Four brass fingers form a split tube round a 6 mm plug pin, and brass alone will not keep pressing on it when warm. Something has to close the fingers from outside and go on doing so for years.

The seat is a groove 7.4 mm in diameter and 5.3 mm wide, its front edge 1 mm behind the fingers' tips. The tube is 7.8 mm across on both sides of the groove, and assembly is over the tips. A plastic pocket of 8.6 mm bore surrounds it all. With no pin in, the tips should close to 0.6 mm under the pin's size. Aim at 50 N or so on a 6 mm pin and not below 25 N on one of 5.8 mm.

Damp air, current-warmed metal, 800,000 a year.

Steel keeps its spring force at temperatures where brass relaxes, and stainless 301 strip also stands the damp. The shape is an open ring, cut from strip and rolled in one tool, which suits 800,000 a year.

The strip is 5 mm wide, to fill the groove with 0.3 mm of play, and 0.3 mm thick. Seated, the ring is 7.4 mm inside and 8.0 mm outside, which leaves 0.3 mm all round in the pocket when a pin spreads the fingers.

Its arc covers 300°, and the gap lets it spring over the 7.8 mm tips and follow the fingers in and out. Each end runs on straight for 0.5 mm.

This is the shape on the fingers. The ring is rolled 0.6 mm smaller, so that it closes them. I estimate 54 N on a 6 mm pin and 27 N on a 5.8 mm one; both need a test.

CAD program (OpenSCAD, mm):

```openscad
// Live ring.

$fn = 96;

pin = 6;
ring_t = 0.3;
tube_over = 1.8;
ring_w = 5;
ring_sink = 0.2;
ring_arc = 300;
ring_tail = 0.5;

finger_r = (pin + tube_over) / 2;
groove_r = finger_r - ring_sink;

function polar(r, a) = r * [cos(a), sin(a)];

// An arc with a straight, tangent tail at each end
function tailed_arc(r) =
    let (steps = ceil($fn * ring_arc / 360))
    concat(
        [[r, -ring_tail]],
        [for (i = [0 : steps]) polar(r, ring_arc * i / steps)],
        [polar(r, ring_arc) + polar(ring_tail, ring_arc + 90)]
    );

function reversed(points) =
    [for (i = [len(points) - 1 : -1 : 0]) points[i]];

module ring() {
    linear_extrude(height = ring_w)
        polygon(concat(
            tailed_arc(groove_r + ring_t),
            reversed(tailed_arc(groove_r))
        ));
}

ring();
```
